Behind the cabinet of a field robot a cross bar carries a small boom with a scanner, about 1.5 kg with its centre 200 mm behind the bar. Two uprights hold this bar to the cabinet's rear wall. Taking the cabinet's floor as zero, the bar's underside is at 328 mm and the wall has M6 bolt holes at 58 and 278 mm, on each upright's centreline. At each bolt a spacer, 24 mm across and 4 mm thick, keeps the upright off the wall, because a 4 mm rubber band runs round the cabinet's top. The bar is 30 mm square slotted profile, and an M8 screw comes down through it on each upright's axis. Expect jolts of three times the weight, rain and sap. With two to a machine, the year's need is 40.

The load is small: 1.5 x 9.81 x 3 x 0.2 = 9 N m for both posts, which the bolts, 220 mm apart, take with about 20 N each. So I look for the least work, and that is the bar's own 30 x 30 profile, sawn to 328 mm.

Its 6.8 mm core hole is already the tapping size for M8. The top end only needs a thread, 20 mm deep, for the screw that comes down through the bar. Two 6.4 mm cross holes, 50 and 270 mm below the top, take the M6 bolts right through the section, so the spacers and the bolt heads clamp the whole profile and not one lip of a slot. Under each head goes a thick washer, 17 x 3 mm, to bridge the 8.2 mm slot: the head alone, 10.5 mm across, would rest on about 1 mm of each lip and crush it. Extruded 6063 needs no paint in the rain. There is nothing to weld, and a bent post is replaced with a saw, a drill and a tap.

The model, in OpenSCAD:

```openscad
// Rear post. z = 0 is its top end, with the M8 thread, and z runs down: the cabinet's floor is at z = 328. The bolts run along x.

$fn = 96;

PROFILE = 30;
CAB_LOW = 362;
REAR_Z = 705;
REAR_BOLT_Z = [420, 640];
POST_TOP = REAR_Z - PROFILE / 2;
eps = 0.01;

module slot() {
    half = PROFILE / 2;
    side = [[half + 1, 4.1], [half - 2.2, 4.1], [half - 2.2, 8.25], [half - 5.2, 8.25], [half - 9, 4.45]];
    polygon(concat(side, [for (i = [len(side) - 1 : -1 : 0]) [side[i][0], -side[i][1]]]));
}

module section() {
    difference() {
        offset(r = 2) offset(delta = -2) square(PROFILE, center = true);
        for (a = [0 : 90 : 270]) rotate(a) slot();
        circle(r = 3.4);
    }
}

// 30 x 30 profile with 8 mm slots, along z from 0; holes_x are cross holes as [z, d], tap is the depth of an M8 in its core.
module make_profile(length, holes_x = [], tap = 0) {
    difference() {
        linear_extrude(length) section();
        for (hole = holes_x)
            translate([0, 0, hole[0]])
                rotate([0, 90, 0])
                    cylinder(d = hole[1], h = PROFILE + 2 * eps, center = true);
        if (tap > 0)
            translate([0, 0, -eps]) cylinder(d = 8, h = tap + eps);
    }
}

make_profile(POST_TOP - CAB_LOW, [for (z = REAR_BOLT_Z) [POST_TOP - z, 6.4]], 20);
```
